Heights in mm from the motor's mounting face.
- Couples a lift-off rotor to a motor shaft at 6,000 rpm; up to 25 N mm at the start.
- Shaft: round, Ø3.17, ending at 16. Screw heads beside it reach 3.8.
- Rotor: its flat underside must sit at 14.5. Its bore tapers by 10 degrees a side from Ø10.6, with a throat of 8.16. Two pointed jaws, 5.1 apart, drive it from 6.8 above its underside.
- Two sprung fingers, at right angles to the jaws, close to radius 3.35 at 12 above the underside. They must hold the rotor down, yet let go at a straight pull of 30 N or less.
- Headroom: 15.5 above the rotor's underside.
- The rotor must never jam, and must find its angle unaided.
- 20,000 a year.

Unbalance depends on how true the bore, cone and shoulder run, so this is a turned part, in free-cutting brass. The last 6 mm of the bore are reamed to 3.15 mm for a 0.02 mm press; a 3.2 mm entry guides the shaft first. The bore is blind, so the shaft's end sets the height.

A 10 degree taper could lock if it carried the push. A flat shoulder on the 13.5 mm collar carries it instead, and the cone, 10.45 mm at its foot, only centres with 0.15 mm of play.

The head is 8 mm wide, which just passes the throat. Its 45 degree underside gives the fingers a slope that draws the rotor down and also lets a pull spread them. Two milled flats, 5 mm apart, take the drive. They end in a roof with a narrow ridge, which slides off the jaws' points and turns into line.

CAD program (CadQuery, mm):

```python
"""Drive hub. z = 0 is its underside, 5 mm above the motor's mounting face.

PLATE_Z (that face), HUB_Z and ROTOR_Z are heights in the whole machine.
NECK_Z, FLATS_Z and the heights in seat() and flank() count from the rotor's underside.
"""

import math
import cadquery as cq

PLATE_Z = 55.5
SHAFT_L = 16
HUB_Z, COLLAR_D, HUB_L, HUB_BORE, HUB_CHAMFER = 60.5, 13.5, 24.5, 3.15, 0.3  # reamed for a press fit
ENTRY_D, ENTRY_L, BORE_L = 3.2, 5, PLATE_Z + SHAFT_L - HUB_Z  # the shaft's end bottoms in the bore
SEAT_D = 10.6
SEAT_ANGLE = 10
NECK_Z = 11.6
HEAD_D = 8
SEAT_PLAY = 0.15
FLATS = 5
FLATS_Z = 6
RIDGE = 0.2
ROTOR_Z = 70


def seat(z, play=0):
    """(radius, height) on the cone that centres the rotor: in its bore, or with play on the hub."""
    return (SEAT_D - play) / 2 - z * math.tan(math.radians(SEAT_ANGLE)), z


def flank(r):
    """(radius, height) on the 45 degree underside of the hub's head."""
    return r, NECK_Z + r - seat(NECK_Z, SEAT_PLAY)[0]


def hub_profile():
    """(radius, height) from the nose down: lead-in, head, flank, cone, the shoulder that carries the rotor, collar."""
    rise, (head, head_z) = ROTOR_Z - HUB_Z, flank(HEAD_D / 2)
    collar, land = COLLAR_D / 2, COLLAR_D / 2 - HUB_CHAMFER
    coupling = ((head, head_z + 0.3), (head, head_z), seat(NECK_Z, SEAT_PLAY), seat(0, SEAT_PLAY), (land, 0), (collar, -HUB_CHAMFER))
    return [(head - 0.9, HUB_L), *[(r, z + rise) for r, z in coupling], (collar, HUB_CHAMFER), (land, 0)]


def make_drive_hub():
    hub = (
        cq.Workplane("XZ")
        .polyline([*hub_profile(), (ENTRY_D / 2 + HUB_CHAMFER, 0), (ENTRY_D / 2, HUB_CHAMFER), (ENTRY_D / 2, ENTRY_L),
                   (HUB_BORE / 2, ENTRY_L), (HUB_BORE / 2, BORE_L), (0, BORE_L), (0, HUB_L)])
        .close()
        .revolve(360, (0, 0, 0), (0, 1, 0))
    )
    # two flats, roofed to a ridge
    step = ROTOR_Z - HUB_Z + FLATS_Z
    flat = (
        cq.Workplane("YZ")
        .polyline([(FLATS / 2, step), (HEAD_D, step), (HEAD_D, HUB_L), (RIDGE / 2, HUB_L), (FLATS / 2, HUB_L - (FLATS - RIDGE) / 2)])
        .close()
        .extrude(HEAD_D, both=True)
    )
    return hub.cut(flat).cut(flat.mirror("XZ"))


result = make_drive_hub()
```
